The upper deck of a drone's 38 mm deep body closes it and ties four arms, each lifting 120 N at 750 mm radius; in mm from the centre, the walls follow a 436 square with corners cut by 68, and batteries drop past it at x = ±146 to ±253, y = ±77. 2.9 mm screws meet walls at (0/±50/±100/±145, ±209), (±209, ±145), (±209, ±123), (±141, ±87) and M3 screws posts at (±72, -173), (±80, -72), (±40, -107), (±100, 162), (0, 117), and M4 screws meet arm clamps on both diagonals at radii 165 and 234, 21 to each side. M3 screws from above hold a 102 x 174 central cover at (±55, 0), docks at (±94, ±43), (±187, -89) and masts at (±155, 96), (±155, 126), (±196, 140); battery leads 31 wide pass at (±120, 0), aerial leads at (±188, 110), wiring stays reachable under the cover, and ten are needed yearly.

The plate must be stiff in its own plane and take the arm clamps' load. With 120 N at 750 mm, the outer clamp is loaded with 120 x (750 - 165) / 69 = 1.02 kN. Flat laminate sheet, 2.5 mm thick, does this without a mould, and a router cuts the outline and all holes.

Two bays clear the batteries by 0.5 mm at the back and 1.5 mm at each side. Their inner corners have 5 mm round reliefs, since a cutter can't leave them sharp.

Screws that pass through get 3.4 and 4.5 mm holes. The cover, docks and masts are fitted after the body is closed, so their 14 holes are 4.2 mm, for press-in M3 nuts. An 86 x 150 mm hatch gives access to the wiring and leaves 8 mm under the cover's long edges and 12 mm under its ends. Slots of 16 x 36 mm pass the battery leads, 14 mm holes the aerial leads.

CAD program (build123d, mm):

```python
"""Top plate."""

from build123d import *

def both_sides(*places):
    return [(side * x, y) for side in (1, -1) for x, y in places]


def all_corners(*places):
    return [(x, end * y) for x, y in both_sides(*places) for end in (1, -1)]


M3_CLEAR = 3.4
M4_CLEAR = 4.5
CLINCH_HOLE = 4.2  # press-in nut M3
DECK, BODY_H, PLATE = 460, 38, 2.5
BODY_HALF = 218
BODY_FLAT = 150
RIM_ROW = 209
END_BOSSES = [(x, RIM_ROW) for x in range(-100, 101, 50)]
CORNER_BOSSES = [(145, RIM_ROW), (RIM_ROW, 145)]
BAY_BOSS, DOCK_BOSS = (RIM_ROW, 123), (141, 87)
RIM_SCREWS = [(x, end * y) for x, y in END_BOSSES for end in (1, -1)] + all_corners(*CORNER_BOSSES, BAY_BOSS)
STANDOFFS = both_sides((72, -173), (80, -72), (40, -107), (100, 162)) + [(0, 117)]
HATCH = (86, 150, 8)  # opening under the cover: width, length, corner radius
ARM_ANGLES = (45, 135, 225, 315)
ARM_Z = DECK - BODY_H / 2
CLAMPS_AT = (165, 234)
CLAMP_PITCH = 42
PACK_IN = 146
PACK_HALF = 77
BAY_PLAY = 0.5
SIDE_PLAY = 1.5
PLUG_X = 120
PLUG_SLOT = (16, 36, 6)
DOCK_SCREWS = [(94, 43), (94, -43), (187, -89)]
MAST_Y = 110
MAST_EAR = (196, 140)  # the mast's outermost screw
MAST_SCREWS = [(155, 96), (155, 126), MAST_EAR]
COAX_AT, COAX_HOLE = (188, MAST_Y), 14
COVER_SCREWS = both_sides((55, 0))
ARMS = [Pos(0, 0, ARM_Z) * Rot(0, 0, a) for a in ARM_ANGLES]


def spots(frames, places):
    """Where places of the given frames lie in plan."""
    return [tuple((frame * Pos(*place)).position)[:2] for frame in frames for place in places]


CLAMP_SCREWS = spots(ARMS, [(r, s * CLAMP_PITCH / 2) for r in CLAMPS_AT for s in (1, -1)])
CLINCH_NUTS = COVER_SCREWS + both_sides(*DOCK_SCREWS, *MAST_SCREWS)
TOP_HOLES = [(M3_CLEAR, RIM_SCREWS + all_corners(DOCK_BOSS) + STANDOFFS), (CLINCH_HOLE, CLINCH_NUTS), (M4_CLEAR, CLAMP_SCREWS), (COAX_HOLE, both_sides(COAX_AT))]
NOTCH_X, NOTCH_Y = PACK_IN - BAY_PLAY, PACK_HALF + SIDE_PLAY


def pierced(outline, holes, windows=()):
    """A plate's sketch, less its holes and its rounded windows ((width, length, radius), places)."""
    with BuildSketch() as sketch:
        add(outline)
        for d, places in holes:
            with Locations(*places):
                Circle(d / 2, mode=Mode.SUBTRACT)
        for size, places in windows:
            with Locations(*places):
                RectangleRounded(*size, mode=Mode.SUBTRACT)
    return sketch.sketch


def body_outline():
    side = [(BODY_FLAT, -BODY_HALF), (BODY_HALF, -BODY_FLAT), (BODY_HALF, -NOTCH_Y), (NOTCH_X, -NOTCH_Y), (NOTCH_X, NOTCH_Y), (BODY_HALF, NOTCH_Y), (BODY_HALF, BODY_FLAT), (BODY_FLAT, BODY_HALF)]
    with BuildSketch() as outline:
        Polygon(*side, *[(-x, -y) for x, y in side], align=None)
        with Locations(*all_corners((NOTCH_X + 1.4, NOTCH_Y - 1.4))):
            Circle(2.5, mode=Mode.SUBTRACT)  # cutter reliefs in the battery notches
    return outline.sketch


with BuildPart() as plate:
    extrude(pierced(body_outline(), TOP_HOLES, [(HATCH, [(0, 0)]), (PLUG_SLOT, both_sides((PLUG_X, 0)))]), PLATE)

result = plate.part
```
